Needed: a shelf for the computer and router in the chest of a guide robot.

- Datum: drive axle's middle in plan, -y ahead. Underside 650 mm above the floor.
- Four mast posts, 30 × 30 mm, pass through at (±110, -70) and (±110, 160). Brackets on their outer sides take M5 bolts at x ±143, same y.
- Computer, 1.5 kg: four M4 threads on a 100 mm square about (0, 5), body 180 × 130 mm.
- Router, 0.3 kg: four M3 threads, 80 × 50 mm, about (0, 215), body 110 × 84 mm.
- Two cable bundles rise at (±72, 118), each in a grommet for a 40 mm hole in 3 mm sheet, and must be tied nearby.
- A fan above, with 36 cm² of open area, draws air up past this shelf.
- Room: 380 × 380 mm about (0, 87).
- 12 a year.

Under 2 kg on four supports is a light load, so the grommets may choose the thickness: 3.04 mm aluminium sheet, laser cut and flat. All that the shelf does is then a matter of holes.

The sheet is 320 × 366 mm about (0, 87). That takes in the bracket bolts at ±143 mm and the router at the back. The posts pass through 31 mm square holes, 0.5 mm clear on each side, so the shelf is threaded over the mast and rests on its brackets.

The gaps round the edge, 273 cm² within the room, would do for the fan, but they start 70 mm from the computer's sides, and air should rise close to it. Two windows, each 44 × 150 mm, lie beside the computer between the posts. Together they open about 129 cm², more than three times the fan's own area.

A 5 mm hole, 30 mm inward of each grommet, takes the cable tie.

CAD program (build123d, mm):

```python
"""Upper deck."""

import math
from build123d import *

SHEET = 3.04
POST = 30
POST_X = 110
POST_Y = (-70, 160)
UPPER_DECK, UPPER_Y = (320, 366), 87
CORNER_HOLE = 18
LANES = ((72, 118), (-72, 118))
GROMMET = (40, 32, SHEET)
ANCHOR_D, ANCHOR_OFF = 5, 30  # a hole beside each grommet, through which its cables are tied
COMPUTER_Y = 5
COMPUTER_SCREWS = (100, 100)
ROUTER_Y = 215
ROUTER_SCREWS = (80, 50)
CLEAR = {3: 3.4, 4: 4.5, 5: 5.5, 6: 6.6, 8: 9}


def pairs(spots):
    """Each spot and its twin on the other side."""
    return [(side * spot[0], *spot[1:]) for spot in spots for side in (1, -1)]


def grid(size, x=0, y=0):
    return [(x + a * size[0] / 2, y + b * size[1] / 2) for a in (1, -1) for b in (1, -1)]


POSTS = pairs([(POST_X, y) for y in POST_Y])
CORNER_BOLTS = pairs([(POST_X + POST / 2 + CORNER_HOLE, y) for y in POST_Y])
COMPUTER_BOLTS, ROUTER_BOLTS = grid(COMPUTER_SCREWS, 0, COMPUTER_Y), grid(ROUTER_SCREWS, 0, ROUTER_Y)


def plate(outline, *holes):
    """A sheet of an outline, with holes given as (spots, diameter)."""
    with BuildPart() as sheet:
        with BuildSketch():
            add(outline)
            for spots, d in holes:
                with Locations(*spots):
                    Circle(d / 2, mode=Mode.SUBTRACT)
        extrude(amount=SHEET)
    return sheet.part


def grommet_holes(spots, inward=1):
    return (spots, GROMMET[0]), ([(x - inward * math.copysign(ANCHOR_OFF, x), y) for x, y in spots], ANCHOR_D)


with BuildSketch() as outline:
    with Locations((0, UPPER_Y)):
        RectangleRounded(*UPPER_DECK, 12)
    with Locations(*POSTS):
        RectangleRounded(POST + 1, POST + 1, 1, mode=Mode.SUBTRACT)
    with Locations(*pairs([(122, 45)])):  # air passes here
        RectangleRounded(44, 150, 14, mode=Mode.SUBTRACT)

result = plate(outline.sketch, *grommet_holes(LANES), (CORNER_BOLTS, CLEAR[5]), (COMPUTER_BOLTS, CLEAR[4]), (ROUTER_BOLTS, CLEAR[3]))
```
